Design one carrier that serves as front and rear axle of a 10 kg indoor robot; 3,000 a year.

Datum: middle of the axle, x along it, z up, mm. Two gearmotors lie end to end with their mounting faces at x ±82, shafts outward. Each is 37 across and 68 long, with a 12 boss 6 long and a shaft reaching 36 from the face. At x ±21 the socket for its lead, z ±7, stands out to 21 from the axis, toward the robot's middle, and must stay free. A bearing spindle with a 38 flange clamps each motor from outside by four M3 screws at y ±13.4, z ±7.75.

At the rear the beam stands on spacers above a frame whose top is at z −28, with M4 screws at (±45, ±10). At the front it hangs from a pivot block whose foot is at z −20.5, with M4 screws at (0, ±10), and rocks 3° between brackets 46 apart. In both places 3 mm pins at (−6, −12) and (6, 12) square it.

Allow 180 N upward at x ±132.5, the wheels' outermost contact.

A bump puts 180 N × 49 mm = 8.8 N·m into the upright that holds the motor. Across its 34 mm wide bend, 2.5 mm thick, that is about 250 MPa. Soft aluminium sheet would yield; S355 holds up to 355 MPa. I use the cold-forming grade, because the inside radius is one thickness, then zinc plate it.

The blank is laser-cut and folded into a channel 44 mm wide, 1 mm clear of each bracket. Its sides rise to axle height near the ends and stop 0.2 mm behind the uprights, so a bumped upright leans on them.

The second motor cannot go in endwise: 96 mm is free behind its upright, and motor with shaft needs 104 mm. A 6.6 mm slot from the top lets the shaft drop in.

One pin has a reamed hole. The other has a 4 mm slot pointing at the first, so small errors in pin distance cannot bind. The floor has both screw patterns, with pressed nuts for the rear one.

CAD program (CadQuery, mm):

```python
"""Axle beam."""

import math
import cadquery as cq

MOTOR_FACE = 82
MOTOR_PCD = 31
MOTOR_BOSS_D = 12
BEAM_T = 2.5
BEAM_FLOOR, BEAM_HALF, BEAM_SIDE_TOP = -20.5, 22, -8  # about the axle
GUSSET, GUSSET_GAP = (56, 72), 0.2  # the sides rise to the axle between these stations and back the motor ends against a bump
SHAFT_SLOT = 6.6  # a motor's shaft drops in from above, as the two motors stand too close to go in endwise
BEAM_BOLTS = [(x, y) for x in (-45, 45) for y in (-10, 10)]
BLOCK_SCREWS = [(0, -10), (0, 10)]
DOWEL_SLIP_D = 3.03
BEAM_DOWELS = [(-6, -12), (6, 12)]
DOWEL_SLOT_L = 4  # a beam's second dowel stands in a slot that points at the first, and takes up their distance
M3_CLEAR = 3.4
M4_CLEAR = 4.5
CLINCH_M4_D = 5.4


def polar(r, angle):
    return r * math.cos(math.radians(angle)), r * math.sin(math.radians(angle))


def bent(plane, half, top, thickness):
    """The section of a strip bent up at both ends, half wide outside: each bend has an inner radius of one thickness."""
    t, bottom = thickness, BEAM_FLOOR - thickness
    return (
        cq.Workplane(plane)
        .moveTo(-half, top)
        .lineTo(-half, bottom + 2 * t)
        .tangentArcPoint((2 * t, -2 * t))
        .lineTo(half - 2 * t, bottom)
        .tangentArcPoint((2 * t, 2 * t))
        .lineTo(half, top)
        .lineTo(half - t, top)
        .lineTo(half - t, bottom + 2 * t)
        .tangentArcPoint((-t, -t))
        .lineTo(-half + 2 * t, bottom + t)
        .tangentArcPoint((-t, t))
        .lineTo(-half + t, top)
        .close()
    )


MOTOR_SCREWS = [polar(MOTOR_PCD / 2, angle) for angle in (60, 120, 240, 300)]
BEAM_FLAT, BEAM_SIDE_HALF, BEAM_RELIEF_Z = BEAM_HALF - 2 * BEAM_T, MOTOR_FACE - 2 * BEAM_T, BEAM_FLOOR + BEAM_T + 1.5


def beam_side():
    """One side of the channel above its bend, as (x, z)."""
    root, end = BEAM_FLOOR + BEAM_T, MOTOR_FACE - GUSSET_GAP
    half = [(BEAM_SIDE_HALF, root), (BEAM_SIDE_HALF, BEAM_RELIEF_Z), (end, BEAM_RELIEF_Z), (end, 0), (GUSSET[1], 0), (GUSSET[0], BEAM_SIDE_TOP)]
    return half + [(-x, z) for x, z in half[::-1]]


def make_axle_beam():
    """A steel channel whose upturned ends carry two gearmotors; the origin is the middle of the axle."""
    t, floor = BEAM_T, BEAM_FLOOR - BEAM_T / 2
    end, side = MOTOR_FACE + t / 2, BEAM_HALF - t / 2

    beam = bent("XZ", MOTOR_FACE + t, 0, t).extrude(BEAM_FLAT, both=True)
    for x in (-end, end):
        beam = beam.union(
            cq.Workplane("YZ")
            .workplane(offset=x)
            .moveTo(-BEAM_HALF, BEAM_RELIEF_Z)
            .lineTo(BEAM_HALF, BEAM_RELIEF_Z)
            .lineTo(BEAM_HALF, 0)
            .threePointArc((0, BEAM_HALF), (-BEAM_HALF, 0))
            .close()
            .extrude(t / 2, both=True)
        )

    beam = beam.union(bent("YZ", BEAM_HALF, BEAM_SIDE_TOP, t).extrude(BEAM_SIDE_HALF, both=True))
    for y in (-side, side):
        beam = beam.union(
            cq.Workplane("XZ").workplane(offset=y).polyline(beam_side()).close().extrude(t / 2, both=True)
        )

    motor = cq.Workplane("YZ")
    slot_h = BEAM_HALF + 1
    beam = (
        beam.cut(motor.circle(MOTOR_BOSS_D / 2 + 0.15).extrude(end + t, both=True))
        .cut(motor.center(0, slot_h / 2).rect(SHAFT_SLOT, slot_h).extrude(end + t, both=True))
        .cut(
            cq.Workplane("YZ")
            .pushPoints([(y, z) for z, y in MOTOR_SCREWS])
            .circle(M3_CLEAR / 2)
            .extrude(end + t, both=True)
        )
    )

    for d, places in ((CLINCH_M4_D, BEAM_BOLTS), (M4_CLEAR, BLOCK_SCREWS), (DOWEL_SLIP_D, BEAM_DOWELS[:1])):
        beam = beam.cut(
            cq.Workplane("XY", origin=(0, 0, floor)).pushPoints(places).circle(d / 2).extrude(t, both=True)
        )

    x, y = BEAM_DOWELS[1]
    return beam.cut(
        cq.Workplane("XY", origin=(x, y, floor))
        .slot2D(DOWEL_SLOT_L, DOWEL_SLIP_D, math.degrees(math.atan2(y, x)))
        .extrude(t, both=True)
    )


result = make_axle_beam()
```
